A mower's blade disc needs a guard below it that rests on the stubble and hardly turns, so that cut grass doesn't brake the motor. Datum: this guard's upper face at the axis.

It hangs on a ball bearing 28 mm across, which it must also keep from dropping out. Inside, a 16 mm washer and a screw head turn with the shaft and must stay free. A bearing housing above and a cover below clamp it with three 3.5 mm screws on a radius of 20.5 mm.

Blades sweep 6 mm above the datum, out to a radius of 120 mm, and must reach past the guard to cut. Their three screws sit on a radius of 95.7 mm; the 10 mm heads end 3.8 mm above. The owner has to get at them from below with the guard in place.

It slides over soil and stones, with up to 150 N at the rim. 40,000 a year.

What slides on wet soil should neither rust nor weigh much, so this is 3 mm 5052-H32 aluminium sheet: blanked, dished in one stroke, then trimmed and pierced. It weighs about 290 g.

It is 216 mm across. That covers the blade screws, and the blades still reach 12 mm past the rim. From a radius of 102 mm the edge turns up by 1.5 mm, so it rides over stubble instead of digging in, and unloaded it stays about 4 mm below the blades.

The thickness comes from the 150 N at one spot of the rim. Clamped by the bearing housing at a radius of 24.5 mm, the plate bends there with about 1.5 N mm per mm of width for each newton. Sheet of 2 mm would be too thin: 6 x 1.5 x 150 / 2² = 340 MPa, where it may yield at 160 MPa, and the rim would rise about 5 mm, into the blades. With 3 mm it is 6 x 1.5 x 150 / 3² = 150 MPa, and the rim rises by under 2 mm, which leaves over 2 mm below the blades.

The 25 mm centre hole is smaller than the 28 mm bearing, which it holds up, and leaves 4.5 mm round the turning washer. Three 3.9 mm holes take the clamping screws.

Three 11.5 mm windows lie on the radius of the blade screws. The owner turns the plate by hand until they line up, and each screw comes out through its window. They reach the start of the upturned edge, so they are pierced after the dishing.

The part in CadQuery (millimetres):

```python
"""Skid plate; z = 0 on its underside, so the datum lies at z = 3."""

from math import sqrt
import cadquery as cq

MID = (3.5, 2.8, 3.9, 7.4)
CUT_D = 240
BLADE = (35, 18, 0.6)
BLADE_EYE = 11
BLADE_R = round(sqrt((CUT_D / 2) ** 2 - (BLADE[1] / 2) ** 2) - (BLADE[0] - BLADE_EYE), 1)
SKID_R = 108
SKID_T = 3  # 2 would yield under 150 N at the rim
SKID_SCREW_R = 20.5

SKID_EDGE, SKID_RISE, SKID_BORE, SKID_WINDOW = 102, 1.5, 25, 11.5  # a blade screw's head passes the windows


def skid_dish():
    shift = SKID_T * SKID_RISE / (SKID_R - SKID_EDGE) / 2
    return (
        cq.Workplane("XZ")
        .polyline([
            (0, 0),
            (SKID_EDGE, 0),
            (SKID_R, SKID_RISE),
            (SKID_R, SKID_T + SKID_RISE + SKID_T * 0.08),
            (SKID_EDGE - shift, SKID_T),
            (0, SKID_T),
        ])
        .close()
        .revolve(360, (0, 0, 0), (0, 1, 0))
        # the upper bend is the smallest circle, the lower one the lowest
        .edges(cq.selectors.RadiusNthSelector(0))
        .fillet(6 - SKID_T)
        .edges("<Z")
        .fillet(6)
    )


def make_skid_plate():
    return (
        skid_dish()
        .copyWorkplane(cq.Workplane("XY", origin=(0, 0, 2 * SKID_T)))
        .pushPoints([(0, 0)])
        .hole(SKID_BORE)
        .polarArray(SKID_SCREW_R, 60, 360, 3)
        .hole(MID[2])
        .polarArray(BLADE_R, 0, 360, 3)
        .hole(SKID_WINDOW)
    )


result = make_skid_plate()
```
